An automatic burette is filled slightly too full, then siphons the excess back through this piece until air enters it. Where it stops drawing is the zero.

- Datum: the zero line, on the axis of a measuring tube of 15 mm bore.
- The tube's crown is at +78 mm, with a 7 mm hole in a 10 mm rim; the joint must be airtight.
- A riser, 7 mm outside and 4.5 mm bore, is fused on from above at +84 mm.
- Zero must repeat within 0.1 mL, which is 0.57 mm of level.
- Filling passes 100 mL in about 30 s the other way, with some 3 kPa to spare.
- Light-sensitive silver nitrate and iodine solutions.
- 2,000 a year.

The height of the mouth sets zero, so the piece locates itself: a 10 mm bead rests on the crown's rim, exactly 78 mm above the mouth, and is then ring-sealed there. The glassblower has no height to judge in the flame.

The mouth is 2 mm in bore, small against the 15 mm tube, so the siphon breaks over a narrow band of level. Filling at 3.3 mL/s gives 1.1 m/s there, about 0.6 kPa. A 1 mm mouth would need sixteen times that, more than is available.

The piece is drawn down from 7 mm amber tube. The stem is 5 mm outside and leaves 5 mm of free space all round. Walls stay at 1.25 mm, and the upper end keeps the full 7 mm for the riser's seam.

The part in OpenSCAD (millimetres):

```openscad
// Zero nozzle.

$fn = 96;

THIN_D = 7;
THIN_WALL = 1.25;
THIN_R = THIN_D / 2;
TUBE_WALL = 1.5;
ZERO_Z = 601;
CROWN_Z = 679;
NOZZLE_L = 84;
NOZZLE_R = 2.5;
MOUTH_D = 2;
BEAD_Z = CROWN_Z - ZERO_Z;
ARC_STEPS = 8;

// Outlines are rows of [radius, z] or [radius, z, corner fillet].
NOZZLE_STEM = [
    [MOUTH_D / 2 + THIN_WALL, 0],
    [NOZZLE_R, 12, 20],
    [NOZZLE_R, 55, 20],
    [THIN_R, 68, 20]
];
NOZZLE = [
    each NOZZLE_STEM,
    [THIN_R, BEAD_Z],
    [THIN_R + TUBE_WALL, BEAD_Z],
    [THIN_R + TUBE_WALL, BEAD_Z + 1, 1.5],
    [THIN_R, BEAD_Z + 3, 3],
    [THIN_R, NOZZLE_L]
];
NOZZLE_ROOM = [
    [MOUTH_D / 2, -1],
    for (row = NOZZLE_STEM)
        [row[0] - THIN_WALL, each [for (i = [1 : len(row) - 1]) row[i]]],
    [THIN_R - THIN_WALL, NOZZLE_L + 1]
];

function xy(row) = [row[0], row[1]];

// The arc that rounds corner p between its neighbours a and b.
function corner_arc(a, p, b, radius) =
    let (
        d = (p - a) / norm(p - a),
        e = (b - p) / norm(b - p),
        turn = atan2(d[0] * e[1] - d[1] * e[0], d * e),
        side = sign(turn),
        heading = atan2(d[1], d[0]),
        start = p - d * radius * tan(abs(turn) / 2),
        centre = start + side * radius * [-d[1], d[0]]
    )
    [for (k = [0 : ARC_STEPS])
        let (h = heading + turn * k / ARC_STEPS)
        centre + side * radius * [sin(h), -cos(h)]];

// An outline, closed to the axis and revolved about z.
module turned(rows) {
    last = len(rows) - 1;
    rotate_extrude()
        polygon([
            [0, rows[0][1]],
            for (i = [0 : last])
                each (len(rows[i]) == 3
                    ? corner_arc(xy(rows[i - 1]), xy(rows[i]), xy(rows[i + 1]), rows[i][2])
                    : [rows[i]]),
            [0, rows[last][1]]
        ]);
}

difference() {
    turned(NOZZLE);
    turned(NOZZLE_ROOM);
}
```
